A driver should see from a few metres, on an even bar of light 47 x 8 mm, whether a wall-mounted car charger is ready, charging or in fault. The part brings the light of four coloured lamp clusters through a sealed inner lid and an outer cover: measured from the lid's rear face, the lid is 3 mm thick with a slot of 47.8 x 8.8 mm, the cover's face lies 17 mm in front with an equal opening, and the lamps' flat board lies 9 mm behind. Rain gets behind the cover but must not pass the lid, at -30 to 50 °C; on the lid's rear face 64 x 30 mm is free round the slot, and 30,000 chargers are made a year.

One moulding does two jobs here: it spreads the light and plugs the hole in the lid. The material is milky polycarbonate, so that separate lamps blend into one bar.

It is a hollow cap, not a solid block. Walls and front are all about 2 mm thick, which moulds without sink marks, and the hollow puts the front's inner face almost 24 mm from the lamp board, a distance over which the colours mix. The front ends 16.7 mm ahead of the lid's rear face, about flush with the cover.

A flange of 57 x 18 mm and 2 mm thick lies against the lid from behind. It overlaps the slot by 4.6 mm all round, which is the land for a bead of sealant. Behind it a skirt 6.7 mm deep surrounds the lamps and gathers their light; it stops 0.3 mm short of the board, so it doesn't bend the board when that is screwed down, and if someone pushes on the bar, the board stops the guide after 0.3 mm. The sides taper by 1 degree for release.

The part in OpenSCAD (millimetres):

```openscad
// Light guide.

$fn = 96;

DEPTH = 99;
BAR_L = 47;
BAR_W = 8;
PLAY = 0.3;
RIM_Z = 82;
LID_BOSS_Z = 73;
TAPER = 1;
FILLET = 0.8;
eps = 0.01;

high = DEPTH - RIM_Z - PLAY;
deep = RIM_Z - LID_BOSS_Z - PLAY;

// Slot of overall size l x w, drawn in by the taper angle as it rises
module slot(l, w, h, taper = 0) {
    hull()
        for (x = [-1, 1] * (l - w) / 2)
            translate([x, 0, 0])
                cylinder(h = h, r1 = w / 2, r2 = w / 2 - h * tan(taper));
}

// The same slot with its top edge rounded to radius r
module rounded_slot(l, w, h, taper, r) {
    zc = h - r;
    xc = w / 2 - zc * tan(taper) - r / cos(taper);
    steps = 24;
    arc = [for (i = [0 : steps])
        let (a = taper + (90 - taper) * i / steps)
        [xc + r * cos(a), zc + r * sin(a)]];

    hull()
        for (x = [-1, 1] * (l - w) / 2)
            translate([x, 0, 0])
                rotate_extrude()
                    polygon(concat([[0, 0], [w / 2, 0]], arc, [[0, h]]));
}

difference() {
    union() {
        rounded_slot(BAR_L + 0.6, BAR_W + 0.6, high, TAPER, FILLET);

        // sealing flange
        translate([0, 0, -2])
            slot(BAR_L + 10, BAR_W + 10, 2);

        // a skirt round the lamps gathers their light, and their board backs it
        mirror([0, 0, 1])
            slot(BAR_L + 1, BAR_W + 1, deep, TAPER);
    }

    // hollow, open at the bottom
    flare = 2 * eps * tan(TAPER);
    translate([0, 0, -deep - eps])
        slot(BAR_L - 3.2 + flare, BAR_W - 3.2 + flare, deep + high - 2 + eps, TAPER);
}
```
